A robot arm has three shafts on which a central M5 screw holds a stack of parts endwise. This part lies under the screw's head.

- Two places: it bears on the flat end of a 26 mm hub with a 5.5 mm hole.
- Third place: it bears on the inner ring of a ball bearing, 12 mm bore and 18.4 mm outside. The shaft's end lies 0.5 mm below the ring's face.
- There it turns with the shaft. The still outer ring begins at 19 mm diameter, and the lugs of a still circlip reach in to 22.9 mm.
- Screw heads are 8.5 or 9.5 mm across; the screw may pull 12 kN.
- One part for all three places, 1,500 a year.

The bearing sets the size. The washer must press on the inner ring, from 12 to 18.4 mm, and stay off the outer ring at 19 mm. An outside diameter of 16 mm leaves a 2 mm wide land and turns more than 3 mm clear of the circlip's lugs. At 12 kN the land carries 12,000 / 88 = 136 MPa.

Over the sunken shaft end the washer has to bridge from the screw head to the ring. At 3 mm thick the shear round the smaller head is 12,000 / (π × 8.5 × 3) = 150 MPa, which free-cutting steel bears. Bending asks more. Even under the wider head the screw presses at a mean diameter of 7.5 mm and the ring bears at 14 mm, a lever of 3.25 mm. The moment in the washer's 5.25 × 3 mm section is 12,000 × 3.25 / (2π) = 6,200 N mm, and to carry it the steel must bear 6,200 / (5.25 × 3² / 4) = 525 MPa. Free-cutting steel yields at about 400 MPa, so the washer would dish and the screw lose its pull. Before it is made, the steel must change to 42CrMo4, quenched and tempered, which yields at 750 MPa or more; the size stays. The 5.5 mm hole clears the M5 screw.

With 1,500 a year of one plain ring, it is turned and parted off from bar, tumbled to take off the burrs, and blackened.

CAD program (FreeCAD, mm):

```python
"""End washer. Bears on a hub's end, or on a ball bearing's inner ring."""

import FreeCAD as App
import Part
from FreeCAD import Vector

CLEAR = {3: 3.4, 4: 4.5, 5: 5.5, 6: 6.6, 8: 9}
WASHER_D, WASHER_H = 16, 3  # turns 3.4 clear of the circlip's lugs

outer = WASHER_D
bore = CLEAR[5]
length = WASHER_H

tube = Part.makeCylinder(outer / 2, length)
tube = tube.cut(Part.makeCylinder(bore / 2, length + 2, Vector(0, 0, -1)))

result = tube
Part.show(result)
```
